Each drive wheel of an indoor robot turns on a fixed axle, which lies in a slot that is open below. This part closes the slot and keeps the axle from turning. Datum: the axle's axis; y along the direction of travel, z up.

- Axle: 15 mm, with a 9 mm wide flat facing down at z = −6.
- Carrier: 26 mm thick, underside at z = −5.7, M5 threads 14 mm deep at y = ±16.
- Motor torque on the axle: 12 N m at most.
- The wheel may rise 12 mm. There this part must strike a plate whose opening ends at y = ±27.
- Screw heads under that plate begin at y = ±39.2.
- Needed: 200 a year, for dry floors.

The axle's flat stands 0.3 mm below the carrier, so a plain flat bar squeezes it when two M5 screws pull it up. No shaped seat is needed, and the part is a laser-cut rectangle with two 5.5 mm holes, zinc-plated.

To hold 12 N m on a flat with a half width of 4.5 mm, the clamp must press with 12 / 0.0045 = 2.7 kN. Each screw gives half of that, 16 mm from the middle. In a bar 26 mm wide and 8 mm thick this bends with 1,333 × 16 / 277 = 77 MPa, well within S235.

The bar never reaches the carrier, though, so all that the screws pull bends it. An M5 of class 8.8 at its full torque, near 6 N m, pulls about 7 kN. Even from the flat's edge, 11.5 mm away, that makes 7,000 × 11.5 / 277 = 291 MPa, and the bar stays bent. So the screws are tightened to 3 N m with a torque wrench. Each then pulls half as much, about 3,500 N. Together they hold 7,000 × 0.0045 = 31.5 N m, and the bar bends with at most 3,500 × 16 / 277 = 202 MPa, within S235's 235.

The length does a second job. At 76 mm the bar reaches 11 mm past each end of the plate's opening and so stops the wheel's rise. It still passes the screw heads beside it by 1.2 mm. The corners are rounded to 4 mm.

The part in build123d (millimetres):

```python
"""Axle clamp. x is the brief's y; the face at z = 0 lies against the axle's flat, and z points down from there."""

from collections import namedtuple
from build123d import *

PITCHES = {2: 0.4, 2.5: 0.45, 3: 0.5, 4: 0.7, 5: 0.8, 6: 1}
CARRIER_T = 26
CLAMP_Y = 16
CLAMP_T = 8
Z = Vector(0, 0, 1)
CUT = Mode.SUBTRACT
Drill = namedtuple("Drill", "at way d depth kind", defaults=["through"])  # kind: through, fit (drilled to size), flat, blind, ream, tap, blind tap, sunk


def rod(at, way, d, length):
    return Solid.make_cylinder(d / 2, length, Plane(at, z_dir=way))


def drill(holes):
    """Cuts holes into the part that is being built. A blind thread is drilled two and a half pitches deeper."""
    tools = []
    for at, way, d, depth, kind in holes:
        at, way = Vector(at), Vector(way)
        tools.append(rod(at, way, d, depth))
        if kind == "blind tap":
            d, depth = d - PITCHES[d], depth + 2.5 * PITCHES[d]
            tools.append(rod(at, way, d, depth))
        if kind.startswith("blind"):
            tools.append(Solid.make_cone(d / 2, 0, 0.3 * d, Plane(at + way * depth, z_dir=way)))
        if kind == "sunk":
            tools.append(Solid.make_cone(d, d / 2, d / 2, Plane(at, z_dir=way)))
    add(tools, mode=CUT)


def down(points, top, d, depth, kind="through"):
    """Holes that go down from the height top."""
    return [Drill((x, y, top), -Z, d, depth, kind) for x, y in points]


CLAMP_HOLES = down([(-CLAMP_Y, 0), (CLAMP_Y, 0)], CLAMP_T, 5.5, CLAMP_T, "fit")

with BuildPart() as clamp:
    with BuildSketch():
        RectangleRounded(76, CARRIER_T, 4)  # its ends stop the wheel's travel under the chassis plate
    extrude(amount=CLAMP_T)
    drill(CLAMP_HOLES)

result = clamp.part
```
